A network card slides into the server from the rear, along two facing guides. This is one of them; the same part must serve either edge.

Put x = 0 at the card's edge, with the card on the negative side and the guide's body on the positive side. Put z = 0 at the tops of the two M3 standoffs that carry the guide, and y = 0 midway between them. They stand at x 5.6, y ±40. The card is 1.6 mm thick with its underside at z 2. It moves along y and must neither lift nor drift sideways.

The card weighs 0.12 kg, so a 10 g shock gives 12 N. The nearest neighbour outward is a steel wall at x 10.9. The card's socket begins at y 49. Four guides per server makes 120,000 a year.

The card needs support below, a fence beside it and something above. A ledge with its top at z 1.9 runs 0.1 mm under the card, and a fence stands 0.2 mm from its edge. Four lips reach 1.8 mm over the card, 0.3 mm above it.

Continuous lips would need a slide in the mould. Instead there are four short ones, 8 mm long, at y ±13 and ±39. Under each the ledge is cut away, so a straight core can rise through it and form the lip's underside. The card rests on the ledge between the gaps.

The lips are 1.7 mm thick. Even if one took the whole 12 N at its tip it would see only about 6 MPa, so PC-ABS V0 is ample.

The guide is 96 mm long and ends 1 mm before the socket. Its base reaches x 9, inside the wall, and has two 3.4 mm holes for screws into the standoffs.

CAD program (FreeCAD, mm):

```python
"""Card guide. The card's edge runs at x = 0, on a ledge and under four lips."""

import math

import FreeCAD as App
import Part
from FreeCAD import Vector

DRAFT = 0.6
CLEAR = 3.4
GUIDE_SCREWS = (-40, 40)
GUIDE_LIPS = (-39, -13, 13, 39)


def drafted_block(x, y, width, length, height):
    """Block centred on (x, y), standing on z = 0 and narrowing upwards by DRAFT."""
    inset = height * math.tan(math.radians(DRAFT))
    w, l = width / 2, length / 2
    # a wedge narrows along its y axis, so it is stood up afterwards
    block = Part.makeWedge(
        -w, 0, -l, -l + inset, -w + inset,
        w, height, l, l - inset, w - inset,
    )
    block.rotate(Vector(0, 0, 0), Vector(1, 0, 0), 90)
    block.translate(Vector(x, y, 0))
    return block


base = Part.makeBox(11.5, 96, 1.9, Vector(-2.5, -48, 0))

rib = drafted_block(1.25, 0, 2.1, 96, 5.6)

lips = [Part.makeBox(2.8, 8, 1.7, Vector(-1.8, y - 4, 3.9)) for y in GUIDE_LIPS]

guide_hollow = [drafted_block(-1.875, y, 4.25, 12, 3.9) for y in GUIDE_LIPS]

guide = base.multiFuse([rib] + lips).removeSplitter().cut(guide_hollow)

screw_holes = [
    Part.makeCylinder(CLEAR / 2, 3.9, Vector(5.6, y, -1)) for y in GUIDE_SCREWS
]

result = guide.cut(screw_holes).removeSplitter()
Part.show(result)
```
